Two of a toy quadcopter's four rotors turn clockwise, seen from above. Design their propeller; 200,000 a year.

It must hover with 0.23 N of lift at about 9,650 rpm, where the drive gives 1.8 mN m, and stand 0.42 N at 12,750 rpm. It turns inside a guard ring of 42.2 mm bore radius, which can flex inward in a crash, so leave about 3 mm.

Datum: the top of the drive stem. The stem is 3.6 mm across there and widens downward by 0.6° a side. Two flats run down 3.9 mm from the top, 3.0 mm apart at their foot. A 1.4 x 4 mm screw, head 2.7 mm across, goes into the stem from above. With the drive's end float, the gear lid comes within 6.6 mm below the datum and a cage's boss within 10.8 mm above it.

Blades will hit furniture and fingers. A parent replaces the propeller with a small screwdriver. The cage comes off first: its screw is taken out of the arm above, and the cage turns free. A driver up to 2.5 mm thick then reaches the propeller's screw through the arm's 2.6 mm hole.

Blades that hit fingers should bend before they cut or snap, so I mould this in polypropylene. Its radius is 39 mm, which leaves 3.2 mm to the ring.

Three blades twist from 36° at the hub to 11° at the tip. That keeps the pitch near 45 mm over the outer half: at 30 mm radius, 2π x 30 x tan 14° = 47 mm. The sections are cambered by 5% and 0.75 mm thick outboard, with a round nose and a 0.3 mm trailing edge. They thicken to more than 1 mm near the hub, where lift and spin pull hardest. Lift at the given torque is to be tested on a stand.

The hub's socket is 0.02 mm tighter than the stem, so the taper centres it, and two flats inside take the torque. The screw only holds it down, through a web 0.8 mm thick, with its head sunk in a recess. With the cage and its screw off, one more screw out, and the propeller lifts off.

CAD program (CadQuery, mm):

```python
"""Propeller A. Up is +z; the datum, the top of the drive stem, is at z = 36.6 (PROP_SEAT)."""

import math
import cadquery as cq

FINE_DRAFT = 0.6  # ribs, bosses and bores
LEAD_IN = 0.3
SMALL_HEAD = 2.7
SMALL_CLEAR = 1.6
TIGHT = 0.04  # press fits in plastic, on the diameter
GEAR_HUB = 3.7
BLADES, PROP_R, HUB_D, HUB_LOW, HUB_TOP = 3, 39, 5.8, 30.4, 39.6
STEM_D, FLATS, FLATS_LOW, PROP_SEAT, PROP_WEB = 3.6, 3.0, 33, 36.6, 0.8
HUB_WAIST, BLADE_Z, BLADE_CAMBER = 32.4, 36.6, 0.05
BLADE_ROWS = [  # radius, leading edge, trailing edge, angle, greatest thickness
    (1.9, 1.7, -1.7, 36, 1.4), (5, 2.8, -3, 34, 1.15), (9, 4, -5.6, 31, 0.9), (13, 4.4, -7, 27, 0.8),
    (21, 4.2, -6.3, 19, 0.75), (30, 3.8, -4.9, 14, 0.75), (PROP_R - 0.2, 3.2, -3.4, 11, 0.75)]
AEROFOIL = [(0.03, 0.55), (0.1, 0.85), (0.3, 1), (0.7, 0.9), (1, 0.4)]  # share of the chord from the nose, share of the thickness


def tan(degrees):
    return math.tan(math.radians(degrees))


def post(at, d, tip, root, draft=FINE_DRAFT):
    """A round boss or core pin, d across at the height tip, that grows by its draft toward the height root."""
    height = abs(root - tip)
    cone = cq.Solid.makeCone(d / 2, d / 2 + height * tan(draft), height, cq.Vector(*at, tip), cq.Vector(0, 0, root - tip))
    return cq.Workplane(obj=cone)


def rib(at, size, tip, root, draft=FINE_DRAFT):
    """A rectangular rib or pocket of that size at the height tip, that grows by its draft toward the height root."""
    grown = 2 * abs(root - tip) * tan(draft)
    return (
        cq.Workplane("XY", origin=(*at, tip))
        .rect(*size)
        .workplane(offset=root - tip)
        .rect(size[0] + grown, size[1] + grown)
        .loft(ruled=True)
    )


def pilot(at, d, mouth, floor):
    """A cored hole with a lead-in at its mouth."""
    way = math.copysign(1, floor - mouth)
    return (
        cq.Workplane("XZ")
        .polyline([(0, mouth), (d / 2 + LEAD_IN / 2, mouth), (d / 2, mouth + way * LEAD_IN), (d / 2, floor), (0, floor)])
        .close()
        .revolve(360, (0, 0, 0), (0, 1, 0))
        .translate((*at, 0))
    )


def blade_point(row, hand, share, lift=0.0):
    """(y, z) at that share of a section's chord, lifted from the camber line by that many thicknesses."""
    _, lead, trail, angle, thick = row
    y, bow = lead + share * (trail - lead), 4 * BLADE_CAMBER * (lead - trail) * share * (1 - share)
    return hand * y, BLADE_Z + y * tan(angle) + bow + lift * thick / math.cos(math.radians(angle))


def blade(hand):
    """An aerofoil with a round nose and a fine trailing edge."""
    stations = [(0, 0), *AEROFOIL]
    knots = [math.sqrt(share) for share, _ in stations]
    sections = []
    for row in BLADE_ROWS:
        upper, lower = (
            [cq.Vector(row[0], *blade_point(row, hand, share, side * full / 2)) for share, full in stations]
            for side in (1, -1)
        )
        outline = cq.Wire.assembleEdges([
            cq.Edge.makeSpline(upper, parameters=knots),
            cq.Edge.makeSpline(lower, parameters=knots),
            cq.Edge.makeLine(upper[-1], lower[-1]),
        ])
        # one unbroken skin round the nose
        sections.append(cq.Face.makeFromWires(outline).clean().outerWire())
    return cq.Workplane(obj=cq.Solid.makeLoft(sections))


def propeller(hand):
    """Hand 1 lifts when it turns anticlockwise seen from above."""
    prop = (
        cq.Workplane("XZ")
        .polyline([(0, HUB_LOW), (HUB_D / 2 - 0.1, HUB_LOW), (HUB_D / 2 + 0.1, HUB_WAIST), (HUB_D / 2, HUB_TOP), (0, HUB_TOP)])
        .close()
        .revolve(360, (0, 0, 0), (0, 1, 0))
    )
    wing = blade(hand)
    for k in range(BLADES):
        prop = prop.union(wing.rotate((0, 0, 0), (0, 0, 1), 360 * k / BLADES))

    socket = post((0, 0), STEM_D - TIGHT / 2, PROP_SEAT, HUB_LOW)  # a push fit on the stem's taper centres it
    for side in (1, -1):
        socket = socket.cut(rib((0, side * (FLATS / 2 + 1.05)), (2 * GEAR_HUB, 2), FLATS_LOW, PROP_SEAT + 1))

    prop = prop.cut(socket).cut(pilot((0, 0), GEAR_HUB + 0.2, HUB_LOW, HUB_LOW + 0.5))
    return (
        prop.faces(">Z")
        .workplane(origin=(0, 0, HUB_TOP))
        .cboreHole(SMALL_CLEAR, SMALL_HEAD + 0.8, HUB_TOP - PROP_SEAT - PROP_WEB, HUB_TOP - PROP_SEAT)
    )


def make_propeller_a():
    return propeller(-1)


result = make_propeller_a()
```
